Design the member that joins a pair of castors to the underside of a cabinet frame. The machine weighs up to 350 kg.

Distances run back from the cabinet's front face.
- Two steel rails cross above it, at 16 to 56 and 564 to 604 mm. It joins them from below.
- The castors' centres are at 47 and 522 mm. Their plates are 5 mm thick, with M6 x 12 screws on a 64 mm square, from below. Rails cover some of them from above.
- The wheel touches the floor 30 mm off the swivel axis, in any direction.
- On an uneven floor four castors may carry everything: 350 x 9.81/4 = 860 N each.
- The cabinet is 620 mm deep. Its 1.5 mm skin surrounds the part, with upright corners of 28.5 mm inside radius. The nearest bearer's centreline is 55 mm from the cabinet's end.
- 120 a year.

A flat plate is enough here: 610 x 84 x 8 mm, laser cut from S235 and welded under both rails.

The worst load comes when the rear wheel swivels inward and stands 92 mm from the rear rail's axis. Over the 548 mm between rail axes that gives 860 x 92 x 456/548 = 66 N m, and the front wheel adds 6 N m. Across a pair of screw holes 72 mm of width remains, so the stress is 72,000/(72 x 8²/6) = 94 MPa, against a yield of 235 MPa.

The eight M6 holes are tapped, since rails cover some of them and leave no room for nuts. A 12 mm screw goes 7 mm into the thread after the 5 mm castor plate, and its tip stays 1 mm short of the rail.

The corners are rounded to 12 mm. On the bearer nearest the cabinet's end, a square corner would run into the skin's rounded corner.

The model, in FreeCAD:

```python
"""Castor bearer."""

import FreeCAD as App
import Part
from FreeCAD import Vector

DEPTH = 620
BEARER_W = 84
BEARER_T = 8
BEARER_END = 5
CASTOR_Y = (47, 522)
CASTOR_BOLTS = 64
BOTH = (-1, 1)


def square(pitch):
    return [(i * pitch / 2, k * pitch / 2) for i in BOTH for k in BOTH]


bearer = Part.makeBox(BEARER_W, DEPTH - 2 * BEARER_END, BEARER_T, Vector(-BEARER_W / 2, BEARER_END, 0))
corners = [e for e in bearer.Edges if e.BoundBox.ZLength > BEARER_T / 2]
bearer = bearer.makeFillet(12, corners)

holes = [Part.makeCylinder(6 / 2, BEARER_T, Vector(u, y + v, 0)) for y in CASTOR_Y for u, v in square(CASTOR_BOLTS)]
bearer = bearer.cut(holes)

result = bearer
Part.show(result)
```
